Turned by a factory's key, this part moves two bars that bolt a wafer box's door. Radii are from its axis; heights run outward from the door's inner face.

- Bearings: a floor at 3 with a 20.6 mm boss up to 7; a cover at 19.5, whose 25.8 mm ring reaches down to 17.9.
- Key: comes through a 14 x 5.3 mm slot in the cover, upright when latched. It latches by 90 degrees anticlockwise with at most 1.7 N m. End stops bear 4.4 N m.
- Bars: above and below, outer faces at 12.8, inner ends coming to radius 17. Their 6 mm pins reach 15.3 high, at radius 31 latched and 23 open.
- Key play must not move the bars, nor the bars the key.
- A leaf spring, 50 degrees anticlockwise of one bar, marks both ends. Its nose reaches radius 35.4 and may bend 2.6 mm.
- Free radius: 42.1 mm.
- No grease; 60 °C wash.
- 200,000 a year.

One key must drive two bars 8 mm in opposite directions, without grease. Acetal slides well dry, and injection moulding forms both tracks in one piece.

The tracks lie in the back, 6.4 mm wide for the 6 mm pins. The 8 mm of travel is spread over 70 degrees, a mean lever of 8 / 1.22 = 6.5 mm. The first and last 10 degrees are arcs about the axis: there key play moves nothing, and a pushed bar has no lever to turn the cam.

The track ends are the stops. If one pin takes all 4.4 N m at 23 mm, it presses with 191 N on 6 x 2.3 mm, or 14 MPa, which acetal bears easily. If the end wall hung on its two sides alone, each 1.8 x 2.5 mm, they would be pulled with 191 / 9 = 21 MPa, about a third of acetal's yield strength.

Notches 2.1 mm deep in the 38 mm radius edge catch the leaf and keep it bent by 0.5 mm. There are four, and the tracks repeat after half a turn, so the cam can be fitted either way round.

The back is cored right out to the edge, to a 2 mm web with 1.8 mm track walls, so that the cam cools evenly. A 3.5 mm rim, 4.5 mm at the notches and 7.5 mm with solid lobes, would cool last and sink. Even a 2 mm rim would merge with the track walls into 3.8 mm beside the tracks' outer ends, and behind two of the notches it would leave only a 0.5 mm slit for the mould's steel. So the leaf, which stands from 13 to 19.1, runs on the edge of the web, from 15.5 to 17.5.

The edge is round and clears the free radius by 4.1 mm. Lobes to radius 42 would clear by only 0.1 mm, while the boss leaves the cam 0.2 mm of play to each side, so they could rub.

The model, in CadQuery:

```python
"""Cam. The key turns it; two tracks in its back drive the bars, and their ends stop it."""

import math

import cadquery as cq

DRAFT = 0.6
PLAY = 0.2
DOOR_T = 22
DOOR_WALL = 3
COVER_T = 2.5
COVER_Z = DOOR_T - COVER_T
KEY_SLOT = (5.3, 14)
KEY_TURN = 90
CAM_R, CAM_Z, HUB_R, HUB_WALL, CAM_RING_R = 38, (13, 15.5, 17.5), 12.5, 2, 27
PIN_R, THROW, STROKE, DWELL = 3, 31, 8, 10
DETENT_ANGLE = 140
NOTCH_R = 10
NOTCH_DEEP = 2.1


def level(z):
    return cq.Workplane("XY", origin=(0, 0, z))


def polar(r, angle):
    return r * math.cos(math.radians(angle)), r * math.sin(math.radians(angle))


def stand(sketch, z):
    """Stands a drafted extrusion of the sketch over a span of z, narrowing towards its end."""
    start, stop = z
    plane = cq.Plane(origin=(0, 0, start), xDir=(1, 0, 0), normal=(0, 0, stop - start))
    return cq.Workplane(plane).placeSketch(sketch).extrude(abs(stop - start), taper=DRAFT)


def pad(x, y, z, r=0):
    """A rectangular pad or pocket, drafted along z."""
    base = cq.Sketch().rect(x, y)
    if r:
        base = base.vertices().fillet(r)
    return stand(base, z)


def peg(z, d):
    """A round boss or hole over a span of z."""
    return stand(cq.Sketch().circle(d / 2), z)


low, web, high = CAM_Z


def tracks(by):
    """The two tracks, wider than the pin by a margin on each side."""
    drawn = THROW - STROKE
    # an eccentric arc between two dwells, which take up the key's lost motion
    track = (
        level(low)
        .moveTo(*polar(THROW, 90))
        .threePointArc(polar(THROW, 90 + DWELL / 2), polar(THROW, 90 + DWELL))
        .tangentArcPoint(polar(drawn, 90 + KEY_TURN - DWELL), relative=False)
        .threePointArc(polar(drawn, 90 + KEY_TURN - DWELL / 2), polar(drawn, 90 + KEY_TURN))
        .offset2D(PIN_R + by)
        .extrude(web - low)
    )
    return track.union(track.rotate((0, 0, 0), (0, 0, 1), 180))


notches = (CAM_R + NOTCH_R - NOTCH_DEEP, DETENT_ANGLE, 360, 360 // KEY_TURN)
cam = (
    level(low)
    .circle(CAM_R)
    .extrude(high - low)
    .polarArray(*notches)
    .circle(NOTCH_R)
    .cutBlind(high - low)
)

# the back is cored out round the two tracks, right through the edge; the leaf runs on the edge of the web
core = (
    level(low)
    .circle(CAM_R + 1)
    .extrude(web - low)
    .cut(tracks(HUB_WALL))
    .union(tracks(PLAY))
)
cam = cam.cut(core)

cam = cam.cut(level(high).circle(CAM_RING_R).circle(CAM_RING_R - 1.5).extrude(-0.5))

for root, tip, socket in ((high, COVER_Z - PLAY, COVER_Z - PLAY), (web, DOOR_WALL, 8)):
    cam = (
        cam.union(peg((root, tip), 2 * HUB_R))
        .cut(peg((tip, root), 2 * (HUB_R - HUB_WALL)))
        .union(pad(KEY_SLOT[0] + 4, KEY_SLOT[1] + 4, (root, socket), r=3))
    )
cam = cam.cut(pad(KEY_SLOT[0] + 0.3, KEY_SLOT[1] + 0.3, (COVER_Z, 7)))

result = cam
```
